The turret is the turning shoulder of a bench robot arm. It sits on the base drive and carries the shoulder drive. Heights are from the floor, x and forward from the upright base axis.

- Base drive hub: face at 242 mm, Ø40 spigot, eight M8 threads on Ø58, and on the same circle, straight behind, a Ø4 dowel that stands 4 mm proud. The fixed base ends at 200 mm, Ø216.
- Shoulder axis: along x, 75 mm forward, 335 mm high. Its gear housing seats at x = 71: Ø118 register, ten M5 on Ø129. A Ø112 motor plate goes in first; the 60 mm square motor reaches x = −92.
- The upper arm's Ø168 hub turns from x = 71.8 outward.
- Peak torque 333 N m about either axis.
- Base travel of ±170° ends against a fixed Ø16 sleeve, straight behind at radius 119, 199 to 209 mm high. In a run at full speed and load the sleeve's bolt bends, at 10 kN.
- A flat harness, 24 × 10.4 mm, rises beside the hub. Hub screws and motor plugs must be reachable.
- IP40 indoors; 500 a year.

The piece is a closed hollow with two crossing drives, so I sand cast it in A356 with cores and 5 mm walls, and machine only the seats.

The shoulder motor lies in a drum of Ø143. Its inside, about Ø133, passes the Ø112 plate. At the gear end it flares to Ø166 round a 17 mm ring, which gives the M5 threads their depth. Beside it the casting is scooped out to radius 86.5, clear of the turning hub.

All torque enters through the floor, so that is 16 mm thick, and 19 mm under the M8 heads. A 36 × 50 mm slot lets the harness up. A 73 × 120 mm opening, facing back and up at 45°, gives a key access to the hub screws.

The skirt starts 0.8 mm above the base, which keeps a 1 mm wire out. A lug at the front, 16 mm wide, meets the sleeve at 180° − asin(16/119) = 172°, just past the travel. The drive's peak torque presses it with 333 / 0.119 = 2.8 kN, but a run at full speed with 10 kN, until the sleeve's bolt bends. At the lug's root, 20 mm wide, 18 mm of its height then bear 10 000 × 11 / (18 × 20² / 6) = 92 MPa; A356 in temper T6 yields at about 165. The skirt beside the lug is the weak spot: it is only 6 mm thick and 44 mm high, and each side takes half of the lug's moment. Without help from the floor above, that is 10 000 × 14 / 2 / (44 × 6² / 6) = 265 MPa, well past yield, so the part as drawn can't be trusted with such a run. The skirt must grow outward to 10 mm for 40 mm on each side of the lug, from 211 mm, clear of the sleeve, up to the floor at 245 mm: 10 000 × 12 / 2 / (34 × 10² / 6) = 106 MPa. Until it does, look there for cracks after such a run.

The part in CadQuery (millimetres):

```python
"""Turret. The origin lies on the base axis at the floor; forward is -y."""

import math
import cadquery as cq

SHOULDER_AHEAD, SHOULDER_HIGH = 75, 335
BOND = 0.02
SEAM = 0.8  # between two links: it keeps a 1 mm wire out
LEAD = 0.5  # lead-in chamfer
STOCK = 2  # on cast faces that are machined
CAST_WALL = 5
PITCH = {3: 0.5, 4: 0.7, 5: 0.8, 6: 1, 8: 1.25, 20: 1}
CLEAR = {3: 3.4, 4: 4.5, 5: 5.5, 6: 6.6, 8: 9}
WASHER = {4: (4.3, 9, 0.8), 5: (5.3, 10, 1), 6: (6.4, 12, 1.6), 8: (8.4, 16, 1.6)}  # ISO 7089


class COLUMN:
    top_r = 108
    top = 200
    deck = 176


SKIRT_Z = COLUMN.top + SEAM
TURRET_ROWS = [(199, 108, -108, 108, 2), (238, 108, -108, 108, 2), (250, 104, -107, 105, 2), (260, 93, -107, 98, 2.1), (272, 79, -107, 89, 2.4),
               (300, 70, -106, 70, 2.8), (335, 67, -104, 47, 2.8), (365, 61, -100, 18, 2.8), (388, 54, -96, -20, 2.8), (398, 48, -92, -52, 2.8)]


class DRUM:
    cap_x = -94
    cap_r = 69
    r = 71.5
    flare_x = 58
    face = 71
    flange_r = 83
    ring = 17
    cap_pcd = 124
    cap_turn = 90


class FLOOR:
    under = 245
    top = 261
    hub = 19
    skirt_r = 102
    slot_at = (-69, 14)
    slot = (36, 50)
    pad = 243


class HATCH:
    out = 60
    wide = 88
    long = 147
    middle = -44.5
    corner = 16
    frame = 8
    opening = (73, 120)
    screws = [(u, v) for u in (-24, 24) for v in (-110.5, 21.5)]


class LUG:
    wide = 16
    out = 122
    top = 240


class OVAL:
    long = 46
    wide = 26
    pitch = 26
    turret_x = -115
    turret_z = 226


class ROOT:
    r = 84
    boss = 92


class J2_STOP:
    at = 157.5
    pin = 6


class LARGE:
    m = 5
    face = 55
    body = 118
    seat = -11
    mount_pcd = 129
    ring_pcd = 109
    out_pcd = 58
    out_m = 8
    pilot = 40
    slot_r = 79


DOG_PINS = (-15, 15)
DOWEL = (4, 10)
SLOT_SPAN = 33
X, Y, Z = cq.Vector(1, 0, 0), cq.Vector(0, 1, 0), cq.Vector(0, 0, 1)


def polar(r, degrees):
    return r * math.cos(math.radians(degrees)), r * math.sin(math.radians(degrees))


def ring_of(pcd, count, start=None):
    """Places on a bolt circle; they straddle the axes unless a start angle is given."""
    return [polar(pcd / 2, (180 / count if start is None else start) + 360 * k / count) for k in range(count)]


def raised(plane, z):
    """The plane at height z."""
    return cq.Plane(plane.origin + plane.zDir * z, plane.xDir, plane.zDir)


def flipped(plane, z=0):
    """The plane at height z, looking the other way."""
    return cq.Plane(plane.origin + plane.zDir * z, plane.xDir, plane.zDir * -1)


CENTRE = [(0, 0)]
SHOULDER = cq.Vector(0, -SHOULDER_AHEAD, SHOULDER_HIGH)
J1_GEAR = cq.Plane(cq.Vector(0, 0, COLUMN.deck - LARGE.seat), Y, Z)
J2_GEAR = cq.Plane(SHOULDER + X * (DRUM.face - LARGE.seat), Y - Z, X)
DRUM_AXIS = cq.Plane(SHOULDER, Y, X)
HATCH_FACE = raised(cq.Plane(SHOULDER, X * -1, Y + Z), HATCH.out)
OVAL_FACE = cq.Plane(cq.Vector(OVAL.turret_x, 0, OVAL.turret_z), Y * -1, X * -1)
SHOULDER_CAP_FACE = cq.Plane(SHOULDER + X * DRUM.cap_x, Y * -1, X * -1)
FLOOR_CLAMP = cq.Plane(cq.Vector(20, 80, FLOOR.pad), X * -1, Z * -1)


class Cut:
    def __init__(self, name, kind, plane, spots, d, depth, through=False, above=0):
        self.name, self.kind, self.plane, self.spots = name, kind, plane, spots
        self.d, self.depth, self.through, self.above = d, depth, through, above


def lathe(points, plane=cq.Plane.XY(), rounds=()):
    """Revolves an outline of (radius, height) about the plane's z. rounds: (corner, radius)."""
    outline = cq.Sketch().polygon([*points, points[0]])
    for corner, radius in rounds:
        nearest = cq.selectors.NearestToPointSelector((*points[corner], 0))
        outline = outline.reset().vertices(nearest).fillet(radius)
    section = cq.Plane(plane.origin, plane.xDir, plane.yDir * -1)
    return cq.Workplane(section).placeSketch(outline.reset()).revolve(360, (0, 0, 0), (0, 1, 0))


def prism(sketch, plane, low, high):
    return cq.Workplane(raised(plane, low)).placeSketch(sketch).extrude(high - low)


def slab(low, high):
    return cq.Workplane(origin=(0, 0, low)).box(300, 300, high - low, centered=(True, True, False))


def posts(plane, spots, d, low, high):
    """Cylinders that stand on a plane."""
    return cq.Workplane(raised(plane, low)).pushPoints(spots).circle(d / 2).extrude(high - low)


def oblong(wide, high, corner, at=(0, 0)):
    return cq.Sketch().push([at]).rect(wide, high).reset().vertices().fillet(corner).reset()


def tap_drill(m):
    return round(m - PITCH[m] + 0.01, 1)


def cut_outline(cut):
    """Half the section of one hole."""
    r, top, floor = cut.d / 2, cut.above + 0.01, -cut.depth - 0.5 * cut.through
    if cut.kind == "tap" and not cut.through:
        core, end = tap_drill(cut.d) / 2, floor - 2 * PITCH[cut.d]
        return [(0, top), (r, top), (r, floor), (core, floor), (core, end), (0, end - core * math.tan(math.radians(20)))]
    if cut.kind == "bore":
        return [(0, top), (r + LEAD + top, top), (r, -LEAD), (r, floor), (0, floor)]
    return [(0, top), (r, top), (r, floor), (0, floor)]


def machine(body, cuts):
    """Takes the holes out of the body."""
    for cut in cuts:
        tool = lathe(cut_outline(cut)).val()
        body = body.cut(cq.Workplane(cut.plane).pushPoints(cut.spots).eachpoint(lambda at: tool.moved(at), True))
    return body


def eased(rows, count):
    """Rows at even steps on curves that pass through the given ones and never overshoot them."""
    steps = [math.dist(a, b) for a, b in zip(rows, rows[1:])]
    rates = [[(v - u) / h for u, v in zip(a, b)] for a, b, h in zip(rows, rows[1:], steps)]
    slopes = [rates[0], *([2 * p * q / (p + q) if p * q > 0 else 0 for p, q in zip(a, b)] for a, b in zip(rates, rates[1:])), rates[-1]]
    out = []
    for i in range(count):
        s, k = i * sum(steps) / (count - 1), 0
        while k < len(steps) - 1 and s > steps[k]:
            s, k = s - steps[k], k + 1
        t, h = s / steps[k], steps[k]
        out.append([(1 + 2 * t) * (1 - t) ** 2 * a + t * (1 - t) ** 2 * h * p + t * t * (3 - 2 * t) * b + t * t * (t - 1) * h * q
                    for a, b, p, q in zip(rows[k], rows[k + 1], slopes[k], slopes[k + 1])])
    return out


def blended(first, second, radius):
    """Two bodies joined, with a fillet along their seam."""
    skins = [body.val().Shells()[0] for body in (first, second)]

    def on_seam(edge):
        spot = cq.Vertex.makeVertex(*edge.positionAt(0.43).toTuple())
        return all(skin.distance(spot) < 0.01 for skin in skins)

    return first.union(second).edges().filter(on_seam).fillet(radius)


def mount_spots(c):
    """Ten of twelve places: the two that would fall in the harness slot stay empty."""
    return ring_of(c.mount_pcd, 12)[1:-1]


def harness_slot(c):
    start, end = polar(c.slot_r, -SLOT_SPAN), polar(c.slot_r, SLOT_SPAN)
    return (
        cq.Sketch()
        .segment((0.0, 0.0), start)
        .arc(start, (c.slot_r, 0.0), end)
        .segment(end, (0.0, 0.0))
        .assemble()
        .reset()
        .vertices(">X")
        .fillet(4)
        .reset()
    )


def drum_room(drum, axis, cap_face, c, gear):
    """The cored inside of a motor drum, with the cap's bosses, the gear seat and the harness slot."""
    ring_x, bore = drum.face - drum.ring, c.body / 2 - STOCK
    return (
        lathe([(0, drum.cap_x - 12), (drum.cap_r - CAST_WALL, drum.cap_x - 12), (drum.r - CAST_WALL, 0), (drum.r - CAST_WALL, ring_x), (bore, ring_x), (bore, drum.face + 12), (0, drum.face + 12)],
              axis, rounds=[(3, 3)])
        .cut(posts(cap_face, ring_of(drum.cap_pcd + 5, 3, drum.cap_turn), 14, -14, 20))  # the motor plate passes between them
        .union(prism(harness_slot(c), raised(gear, c.seat), -drum.ring - 4, 8))
    )


OVAL_SCREWS = [(-OVAL.pitch / 2, 0), (OVAL.pitch / 2, 0)]


def turret_section(z, half, front, back, full):
    points = []
    for k in range(24):
        c, s = polar(1, 90 + 15 * k)
        r = (abs(c) ** full + abs(s) ** full) ** (-1 / full)
        points.append(cq.Vector(half * r * c, (front + back) / 2 + (back - front) / 2 * r * s, z))
    return cq.Wire.assembleEdges([cq.Edge.makeSpline(points, periodic=True, parameters=list(range(25)))])


def turret_body(wall=0):
    """Skirt, neck and back of the turret, or the same a wall further in."""
    rows = []
    for k, (z, half, front, back, full) in enumerate(TURRET_ROWS):
        a, b = TURRET_ROWS[max(k - 1, 0)], TURRET_ROWS[min(k + 1, len(TURRET_ROWS) - 1)]
        side, rear = (wall * math.hypot(1, (b[i] - a[i]) / (b[0] - a[0])) for i in (1, 3))
        rows.append((z, half - side, front + wall, back - rear, full))
    rows[-1] = (rows[-1][0] - wall, *rows[-1][1:])
    return cq.Workplane(obj=cq.Solid.makeLoft([turret_section(*row) for row in eased(rows, 22)]))


def hatch_outline(inset=0):
    return oblong(HATCH.wide - 2 * inset, HATCH.long - 2 * inset, HATCH.corner - inset, (0, HATCH.middle))


def oval_outline(grow=0):
    u, v = OVAL.long / 2 + grow, OVAL.wide / 2 + grow
    return (
        cq.Sketch()
        .arc((-u, 5 - v), (0.0, -v), (u, 5 - v))
        .segment((u, 5 - v), (u, v - 5))
        .arc((u, v - 5), (0.0, v), (-u, v - 5))
        .segment((-u, v - 5), (-u, 5 - v))
        .assemble()
        .reset()
        .vertices()
        .fillet(8 + grow)
        .reset()
    )


def turret_form():
    drum = lathe([(0, DRUM.cap_x - STOCK), (DRUM.cap_r, DRUM.cap_x - STOCK), (2 * DRUM.r - DRUM.cap_r, STOCK - DRUM.cap_x), (0, STOCK - DRUM.cap_x)],
                 cq.Plane(DRUM_AXIS.origin, Y * -1, X))
    return blended(turret_body(), drum, 8)


def turret_skin():
    face = DRUM.face + STOCK
    oval = (
        cq.Workplane(raised(OVAL_FACE, -14))
        .placeSketch(oval_outline(2.5), oval_outline(0.5).moved(cq.Location(cq.Vector(0, 0, 14 + STOCK))))
        .loft()
    )
    flange = lathe([(0, DRUM.flare_x - 2), (DRUM.r, DRUM.flare_x - 2), (DRUM.r + 4, DRUM.face - 8), (DRUM.flange_r, DRUM.face - 6), (DRUM.flange_r, face), (0, face)],
                   DRUM_AXIS, rounds=[(2, 6), (3, 2)])
    lug = cq.Solid.makeLoft(
        [cq.Wire.makePolygon([cq.Vector(x, y, z) for x, y in [(-w - 3, -100), (-w, -out), (0, -out - 0.3), (w, -out), (w + 3, -100)]], close=True) for z, w, out in
         ((SKIRT_Z - STOCK, LUG.wide / 2, LUG.out), (SKIRT_Z + 9, LUG.wide / 2, LUG.out), (LUG.top + 3, 3, COLUMN.top_r - 2))],
        True,
    )
    return (
        blended(turret_form(), oval, 4)
        .cut(posts(DRUM_AXIS, CENTRE, 2 * ROOT.r + 5, DRUM.face - 0.5, 130))
        .union(flange)
        .union(cq.Workplane(obj=lug))
    )


def turret_room():
    hub_z, middle, slot = J1_GEAR.origin.z + LARGE.face - STOCK, (FLOOR.under + FLOOR.top) / 2, oblong(*FLOOR.slot, 6, FLOOR.slot_at)
    under = (
        lathe([(0, SKIRT_Z - 12), (FLOOR.skirt_r, SKIRT_Z - 12), (FLOOR.skirt_r, FLOOR.under), (ROOT.boss / 2 + 1, FLOOR.under), (ROOT.boss / 2, hub_z),
               (LARGE.pilot / 2 - STOCK, hub_z), (LARGE.pilot / 2 - STOCK, FLOOR.top + 4), (0, FLOOR.top + 4)], rounds=[(2, 6), (3, 3)])
        .cut(posts(FLOOR_CLAMP, CENTRE, 20, -5, STOCK))
        .union(prism(slot, cq.Plane.XY(), FLOOR.under - 2, middle + 2))
    )
    floor = slab(middle - 1, FLOOR.top).cut(prism(slot, cq.Plane.XY(), middle - 2, FLOOR.top + 1))
    return (
        turret_body(CAST_WALL)
        .cut(slab(150, middle))
        .cut(floor)
        .cut(posts(DRUM_AXIS, CENTRE, 2 * DRUM.r, DRUM.face - DRUM.ring + 0.5, 130))
        .cut(posts(DRUM_AXIS, CENTRE, 2 * (ROOT.r + CAST_WALL) + 5, DRUM.face - 6, 130))
        .union(drum_room(DRUM, DRUM_AXIS, SHOULDER_CAP_FACE, LARGE, J2_GEAR))
        .cut(prism(hatch_outline(-CAST_WALL), HATCH_FACE, -HATCH.frame, 60))
        .union(prism(oblong(*HATCH.opening, 8, (0, HATCH.middle)), HATCH_FACE, -HATCH.frame - 6, 10))
        .union(prism(hatch_outline(-0.8), HATCH_FACE, 1.5, 40))
        .cut(posts(raised(J1_GEAR, LARGE.face), CENTRE, ROOT.boss, 0, FLOOR.hub + STOCK))
        .union(under)
    )


HUB_FACE, HUB_WALL = flipped(J1_GEAR, LARGE.face), FLOOR.hub + STOCK
GEAR_SEAT = raised(J2_GEAR, LARGE.seat)
TURRET_CUTS = [
    Cut("hub pilot", "bore", HUB_FACE, CENTRE, LARGE.pilot, HUB_WALL, True),
    Cut("hub screws", "drill", HUB_FACE, ring_of(LARGE.out_pcd, 8), CLEAR[LARGE.out_m], HUB_WALL, True),
    Cut("hub dowel", "ream", HUB_FACE, [(LARGE.out_pcd / 2, 0)], DOWEL[0] + BOND, HUB_WALL, True),
    Cut("harness pad", "spot", raised(FLOOR_CLAMP, STOCK), CENTRE, 24, STOCK),
    Cut("harness tongue screw", "tap", FLOOR_CLAMP, CENTRE, 4, 8),
    Cut("hub screw seats", "spot", raised(J1_GEAR, LARGE.face + FLOOR.hub + STOCK), ring_of(LARGE.out_pcd, 8), WASHER[LARGE.out_m][1] + 1, STOCK),
    Cut("J1 zero pin", "ream", flipped(J1_GEAR, FLOOR.under - J1_GEAR.origin.z), [polar(LARGE.ring_pcd / 2, -J2_STOP.at - DOG_PINS[1])], J2_STOP.pin, FLOOR.top - FLOOR.under, True, 1),  # over a hole in the fixed top of the base drive: a pin through both holds the base axis at zero
    Cut("gear housing bore", "bore", GEAR_SEAT, CENTRE, LARGE.body, DRUM.ring, True),
    Cut("gear housing screws", "tap", GEAR_SEAT, mount_spots(LARGE), LARGE.m, 11.5),
    Cut("cap screws", "tap", SHOULDER_CAP_FACE, ring_of(DRUM.cap_pcd, 3, DRUM.cap_turn), 4, 8),
    Cut("oval plate screws", "tap", OVAL_FACE, OVAL_SCREWS, 4, 7.5),
    Cut("cover screws", "tap", HATCH_FACE, HATCH.screws, 4, HATCH.frame, True),
]

turret = (
    turret_skin()
    .cut(turret_room())
    .cut(slab(SKIRT_Z - 10, SKIRT_Z))
    .cut(posts(J1_GEAR, CENTRE, ROOT.boss + 6, LARGE.face - 5, LARGE.face))
    .cut(posts(DRUM_AXIS, CENTRE, 2 * DRUM.flange_r + 2, DRUM.face, DRUM.face + 5))
    .cut(posts(SHOULDER_CAP_FACE, CENTRE, 2 * DRUM.cap_r + 4, 0, 5))
    .cut(prism(oval_outline(4), OVAL_FACE, 0, 5))
    .cut(prism(hatch_outline(-0.5), HATCH_FACE, 0, 5))
)

result = machine(turret, TURRET_CUTS)
```
